- Aims an infrared diode and a phototransistor out of a robot vacuum and keeps stray light from passing between them.
- Needed: 500,000 a year, five per robot.
- Datum: middle of the sensor board; x outward, y sideways, z up from the floor, mm.
- Board: 18 x 23, from z 61.2 to 62.4, outer edge at x 9.
- Both parts hang under that edge at y ±3.2, z 59.2, 3 mm in diameter, looking along +x.
- Housing wall: inner face at about x 10.3, outer at 13.3; notch 14 wide, open at the bottom, top at z 63.4.
- Tinted window on the bumper: inner face at x 23.4, moving in by 3 when the bumper is hit.
- Board and holder go in together from below, before the housing is closed.
- Light reflected by the window must not reach the phototransistor.

The main risk is light that goes from the diode to its neighbour without leaving the robot. Each part therefore gets its own 3.3 mm bore in a black ABS block, with about 3 mm of plastic between the two. A thin fin carries the separation back under the board.

The tubes should end as near the window as they can. They reach x 20, and a fully pressed bumper brings the window to about 20.3, so they just stay clear.

A 1.3 mm slot slips over the 1.2 mm board, so the holder needs no screw. Its flange, 18 mm wide, is broader than the 14 mm notch and lies behind the wall. Once the board is fixed, the holder cannot come off.

The bores widen outward by 0.6 degrees, and the mould opens along them, so no slides are needed for a part made half a million times a year.

The part in FreeCAD (millimetres):

```python
"""Wall sensor holder."""

import math
import FreeCAD as App
import Part
from FreeCAD import Vector

SIDES = (1, -1)  # left, right
DRAFT, RIB_DRAFT = 1, 0.6
SMALL_T = 1.2
SENSOR_Z = 62.4
SENSOR_BOARD = (-9, 9, -11.5, 11.5)
EYE_Y, EYE_Z, TUBE_BORE, TUBE_END, HOLDER_W = 3.2, SENSOR_Z - SMALL_T - 2, 3.3, 20, 18


def lean(height, draft=DRAFT):
    """How far a drafted side moves over a height."""
    return height * math.tan(math.radians(draft))


def oblong(x0, x1, y0, y1, z0, z1):
    return Part.makeBox(x1 - x0, y1 - y0, z1 - z0, Vector(x0, y0, z0))


def outline(x0, x1, y0, y1, z):
    return Part.makePolygon([Vector(x0, y0, z), Vector(x1, y0, z), Vector(x1, y1, z), Vector(x0, y1, z), Vector(x0, y0, z)])


def link(r0, r1, z0, z1):
    """A tapered band round both eyes, with radius r0 at z0 and r1 at z1."""
    middle = Part.makeLoft([outline(-EYE_Y, EYE_Y, EYE_Z - r, EYE_Z + r, z) for r, z in ((r0, z0), (r1, z1))], True, True)
    ends = []
    for side in SIDES:
        centre = Vector(side * EYE_Y, EYE_Z, z0)
        end = Part.makeCone(r0, r1, z1 - z0, centre, Vector(0, 0, 1), 180)
        end.rotate(centre, Vector(0, 0, 1), -90 * side)
        ends.append(end)
    return middle.multiFuse(ends).removeSplitter()


# sketches in y and z; a height on it is x
AHEAD = App.Placement(Vector(0, 0, 0), App.Rotation(Vector(1, 1, 1), 120))


def make_wall_sensor_holder():
    """Slips on to the board's edge; its flange lies behind the shell's wall, and its tubes reach up to the bumper's window."""
    edge, under = SENSOR_BOARD[1], SENSOR_Z - SMALL_T

    flange = oblong(-HOLDER_W / 2, HOLDER_W / 2, EYE_Z - 3.6, SENSOR_Z + 1.3, edge - 0.5, edge + 0.8)
    flange = flange.makeFillet(0.5, [e for e in flange.Edges if e.BoundBox.ZLength > 1])
    lip = oblong(0.5 - HOLDER_W / 2, HOLDER_W / 2 - 0.5, SENSOR_Z, SENSOR_Z + 1.3, edge - 1.8, edge)

    root = edge + 0.8
    tubes = link(3.2, 3.2 - lean(TUBE_END - root), root, TUBE_END)

    d = lean(4.5)
    rib = Part.makeLoft([
        outline(-0.6 + d, 0.6 - d, EYE_Z - 2.8 + d, under - 0.1 - d, edge - 4.5),
        outline(-0.6, 0.6, EYE_Z - 2.8, under - 0.1, edge),
    ], True, True)

    p = flange.multiFuse([lip, tubes, rib]).removeSplitter()

    p = p.cut(oblong(-HOLDER_W, HOLDER_W, under - 0.05, SENSOR_Z + 0.05, 0, edge + 0.05))
    depth = TUBE_END + 1 - (edge - 1)
    for side in SIDES:
        p = p.cut(Part.makeCone(TUBE_BORE / 2, TUBE_BORE / 2 + lean(depth, RIB_DRAFT), depth, Vector(side * EYE_Y, EYE_Z, edge - 1)))
    p = p.removeSplitter()
    return p.transformed(AHEAD.toMatrix())


result = make_wall_sensor_holder()
Part.show(result)
```
